Two cargo rails under a drone hang from separate clips. A link at the front and another at the rear keep them at their spacing while cargo fittings are slid on and the aircraft is handled.
- Datum: midpoint between the rails, which are 12 mm tubes at x ±72.
- The link lies against the flat end faces of two clips. Round each rail a clip's face is 9.5 mm in radius, with a foot 14 mm wide above and lugs 12 mm wide below. A 2 mm slit parts the lugs, and an M3 pinch screw draws them together to grip the rail.
- The rails pass through and run on beyond it.
- It carries no cargo; the clips do that.
- Low mass, no corrosion, rain. 300 a year.

The link only keeps a distance, so a flat plate is enough. It is cut from 2 mm phenolic laminate, which is light, does not corrode and bonds well to the clips. Laser cutting needs no tool for 300 a year.

Each end is an eye of 11 mm radius, a little larger than the clip's 9.5 mm round, so the glue can use the clip's full width. That glue also bridges the slit between the lugs, so the pinch screws are tightened while it is still wet: once set, it would hold the slit open and the clip could not grip its rail. The hole is 12.2 mm: the rail slides through, and the eye still sets the spacing to 0.1 mm a side. A straight bar 11 mm wide joins the eyes at 144 mm centres. Being upright, it is stiff against one rail dropping relative to the other.

CAD program (CadQuery, mm):

```python
"""Cross member, drawn flat: in place y points up and z runs along the rails."""

import cadquery as cq

SHEET = 2
RAIL_D = 12
RAIL_X = 72
CROSS_W, CROSS_EYE = 11, 11

eyes = (
    cq.Workplane("XY")
    .rarray(2 * RAIL_X, 1, 2, 1)
    .circle(CROSS_EYE)
    .extrude(SHEET)
)

result = (
    cq.Workplane("XY")
    .rect(2 * RAIL_X, CROSS_W)
    .extrude(SHEET)
    .union(eyes)
    .faces(">Z")
    .workplane(origin=(0, 0, 0))
    .rarray(2 * RAIL_X, 1, 2, 1)
    .hole(RAIL_D + 0.2)
)
```
